- Job: spreads the load of one upright of a robot portal onto a concrete floor.
- The upright is a 420 mm square steel tube with a 12 mm wall, welded on centrally. Its top end is welded shut.
- Eight 20 mm thick ribs brace it, two on each face, 125 mm either side of the centre line. They reach 265 mm out from the tube's face.
- Load: 16 kN down and up to 5 kN m of overturning, in any direction and reversing.
- The floor takes M24 anchors, drilled and set through the plate on site. A wrench must reach them.
- The site connects an earth lead with an M8 screw.
- Indoors, painted surroundings, feet and trolleys pass close by.
- 120 a year.

The plate has to be stiff, weldable and wide enough for the ribs. I cut it from S235 plate, 960 mm square and 40 mm thick, which leaves 5 mm beyond each rib's end. It is then drilled in a jig.

Eight 25 mm anchor holes lie on a square of 820 mm. Those on the centre lines sit between two ribs, with 115 mm to each rib for the wrench. About the line of the outer holes the weight alone resists 16 kN x 0.41 m = 6.6 kN m, more than the 5 kN m of overturning, so the upright would not tip even on a loose plate. But the load then acts 5 kN m / 16 kN = 0.31 m off the middle, and beyond 0.16 m along the sides, or 0.11 m along the diagonals, a loose plate lifts on one side and rocks. So the anchors must hold it down as well as keep it from creeping. A lasting pull of 4 kN in each is enough: with the weight that makes 48 kN, and 48 kN x 0.11 m = 5.3 kN m. A tightened M24 anchor gives far more.

The thickness serves stiffness, as strength would need far less. An 80 mm hole in the middle lets hot air out of the tube while it is welded. The M8 earth thread sits near one edge, clear of the ribs. Corners have a 30 mm radius and the edges a 0.4 mm chamfer, for the people who pass.

CAD program (FreeCAD, mm):

```python
"""Foot plate."""

import math
import FreeCAD as App
import Part
from FreeCAD import Vector

Z = Vector(0, 0, 1)
PITCH = {3: 0.5, 4: 0.7, 5: 0.8, 6: 1, 8: 1.25, 10: 1.5, 12: 1.75, 16: 2, 20: 2.5}
TAP_DRILL = {3: 2.5, 4: 3.3, 5: 4.2, 6: 5, 8: 6.8, 10: 8.5, 12: 10.2, 16: 14, 20: 17.5}
BREAK = 0.4


def drill(piece, points, d, depth):
    """Cut round holes down from the points."""
    for p in points:
        piece = piece.cut(Part.makeCylinder(d / 2, depth, p, -Z))
    return piece


def tapped(piece, points, m, thread):
    piece = drill(piece, points, TAP_DRILL[m], thread + math.ceil(2.5 * PITCH[m]))
    return drill(piece, points, m, thread)


FOOT_SIDE = 960
VENT = 80
THICK = 40
CORNER_RADIUS = 30
ANCHOR_HOLES = [Vector(x, y, THICK) for x in (-410, 0, 410) for y in (-410, 0, 410) if x or y]  # M24 floor anchors are drilled and set through them on site
FOOT_EARTH = [Vector(410, 250, THICK)]  # for the site's earth lead

piece = Part.makeBox(FOOT_SIDE, FOOT_SIDE, THICK, Vector(-FOOT_SIDE / 2, -FOOT_SIDE / 2, 0))
uprights = [e for e in piece.Edges if abs(e.CenterOfMass.z - THICK / 2) < 1]
piece = piece.makeFillet(CORNER_RADIUS, uprights)
rims = [e for e in piece.Edges if abs(e.CenterOfMass.z - THICK / 2) > 1]
piece = piece.makeChamfer(BREAK, rims)

piece = drill(piece, [Vector(0, 0, THICK)], VENT, THICK)
piece = drill(piece, ANCHOR_HOLES, 25, THICK)
piece = tapped(piece, FOOT_EARTH, 8, 14)

result = piece
Part.show(result)
```
